In a three-stage gearmotor this shaft takes torque from the first wheel and drives the second. It turns at 500 rpm, both ways, in oil that is never changed. We build 10,000 a year with one in each.

Positions run forward from the first wheel's rear face, z = 0.

- First wheel: 12 mm bore, ending at z = 13, with a 4 × 4 × 10 mm key centred at 7. The wheel itself runs on the rear thrust washer; its bore starts at 0.5.
- Second wheel: 48 spur teeth, module 1, 20° pressure angle, profile shift −0.3, z = 15 to 27, axis 31.5 mm away. The ratio is 15:48.
- Needle bearings for 10 mm journals: −11.5 to −1.5 and 47.5 to 57.5. Their blind bores end 0.3 mm further out.
- Front thrust washer: working face at 46.2.

Torque is 3.55 N m, and 7.1 N m at a jam.

Fifteen teeth of module 1 have a root circle of 13.1 mm. A separate pinion on a 12 mm seat would keep only 0.55 mm under its teeth, so they are cut into the shaft.

At a jam the teeth carry 7.1 N m / 7.5 mm = 947 N. With a form factor of 0.3 the root sees 947 / (12 × 1 × 0.3) = 263 MPa. That and the constant rolling call for 16MnCr5: turned, hobbed, case hardened, then ground on journals and wheel seat.

The teeth run from 13 to 29 mm, 2 mm past the wheel at each end, so end play costs no contact. Beside them the shaft drops to 12.03 and 13 mm, below the root circle, and the hob runs out freely.

The pinion's rear end is the shoulder for the pressed-on wheel. The rear journal's shoulder stays back at 0.7 mm, so that only the wheel meets the washer. In front, the 13 mm step bears at 46 mm. Reliefs 0.8 mm wide let the grinding wheel reach the shoulders.

The model, in CadQuery:

```python
"""First pinion shaft."""

import math
import cadquery as cq

PRESS = 0.03
SPAN = 46
END_PLAY = 0.2
BACKLASH = 0.06
FIRST_PINION = (1, 15, 0.3, 13, 29)  # module, teeth, shift, z0, z1
FIRST_HUB = (12, 4, 10, 2.5, 7)  # bore, key, length, shaft_depth, z; DIN 6885 A keys
BARREL_D = 13
JOURNAL_L = 11
COLLAR_RECESS = 0.5
CENTRE_DEPTH = 2.5
CENTRE_ANGLE = 60
HK1010_BORE = 10
EDGE = 0.4
RELIEF_W = 0.8
RELIEF_DEPTH = 0.2


def tan(degrees):
    return math.tan(math.radians(degrees))


def polar(r, angle):
    return r * math.cos(math.radians(angle)), r * math.sin(math.radians(angle))


module, teeth, shift, z0, z1 = FIRST_PINION
bore, key, length, shaft_depth, key_z = FIRST_HUB
pitch_r = module * teeth / 2
tip_d = 2 * (pitch_r + module * (1 + shift))

# d, to, ground
FIRST_SHAFT = [
    (HK1010_BORE, COLLAR_RECESS + END_PLAY, True),
    (bore + PRESS, z0, True),
    (tip_d, z1, False),
    (BARREL_D, SPAN, False),
    (HK1010_BORE, SPAN + JOURNAL_L, True),
]


def shaft_profile(start, steps):
    """(r, z) along a stepped shaft with chamfered edges."""
    radii = [0, *(d / 2 for d, _, _ in steps), 0]
    points, z = [], start
    for (_, to, _), before, r, after in zip(steps, radii, radii[1:], radii[2:]):
        for at, way, other in ((z, 1, before), (to, -1, after)):
            low = r - EDGE if r - other > 1.5 * EDGE else other
            points += [(low, at), (r, at + way * (r - low))][::way] if other < r else [(r, at)]
        z = to
    return points


def shaft_grooves(steps):
    """A grinding relief where a ground step meets a shoulder."""
    grooves = []
    for (d_a, to, ground_a), (d_b, _, ground_b) in zip(steps, steps[1:]):
        d, ground, way = (d_a, ground_a, -1) if d_a < d_b else (d_b, ground_b, 1)
        if ground and abs(d_a - d_b) > 4 * EDGE:
            grooves.append((d - 2 * RELIEF_DEPTH, *sorted((to, to + way * RELIEF_W))))
    return grooves


def turned(start, steps):
    end = steps[-1][1]
    centre_r = CENTRE_DEPTH * tan(CENTRE_ANGLE / 2)
    body = (
        cq.Workplane("XZ")
        .polyline([
            (0, start + CENTRE_DEPTH),
            (centre_r, start),
            *shaft_profile(start, steps),
            (centre_r, end),
            (0, end - CENTRE_DEPTH),
        ])
        .close()
        .revolve(360, (0, 0, 0), (0, 1, 0))
    )
    for d, low, high in shaft_grooves(steps):
        groove = (
            cq.Workplane("XZ")
            .moveTo(d / 2, low)
            .rect(d, high - low, centered=False)
            .revolve(360, (0, 0, 0), (0, 1, 0))
        )
        body = body.cut(groove)
    return body


def tooth_gap():
    """The room between two involute teeth; at z0 a tooth is centred on +x."""
    slope = tan(20)
    base = pitch_r / math.hypot(1, slope)
    root = pitch_r - module * (1.25 - shift)
    top = tip_d / 2 + module / 10
    involute = lambda t: t - math.atan(t)
    half_tooth = (math.pi / 2 + 2 * shift * tan(20)) / teeth - BACKLASH / (2 * pitch_r) + involute(slope)
    half_gap = lambda at: 180 / teeth - math.degrees(half_tooth - involute(math.sqrt(max((at / base) ** 2 - 1, 0))))
    foot = root + module / 4
    middle = 180 / teeth
    radii = [foot + (top - foot) * k / 5 for k in range(6)]
    right, left = [[polar(at, middle + side * half_gap(at)) for at in radii] for side in (-1, 1)]
    return (
        cq.Workplane("XY", origin=(0, 0, z0))
        .spline(right)
        .threePointArc(polar(top, middle), left[-1])
        .spline(left[::-1])
        .threePointArc(polar(root, middle), right[0])
        .close()
        .extrude(z1 - z0)
    )


# The floor of the shaft's keyway, facing +x, with its length along the shaft.
key_seat = cq.Plane(origin=(bore / 2 - shaft_depth, 0, key_z), xDir=(0, 0, 1), normal=(1, 0, 0))
keyway = cq.Workplane(key_seat).slot2D(length, key).extrude(key)
part = turned(-JOURNAL_L, FIRST_SHAFT).cut(keyway)

gap = tooth_gap()
for i in range(teeth):
    part = part.cut(gap.rotate((0, 0, 0), (0, 0, 1), 360 * i / teeth))

result = part
```
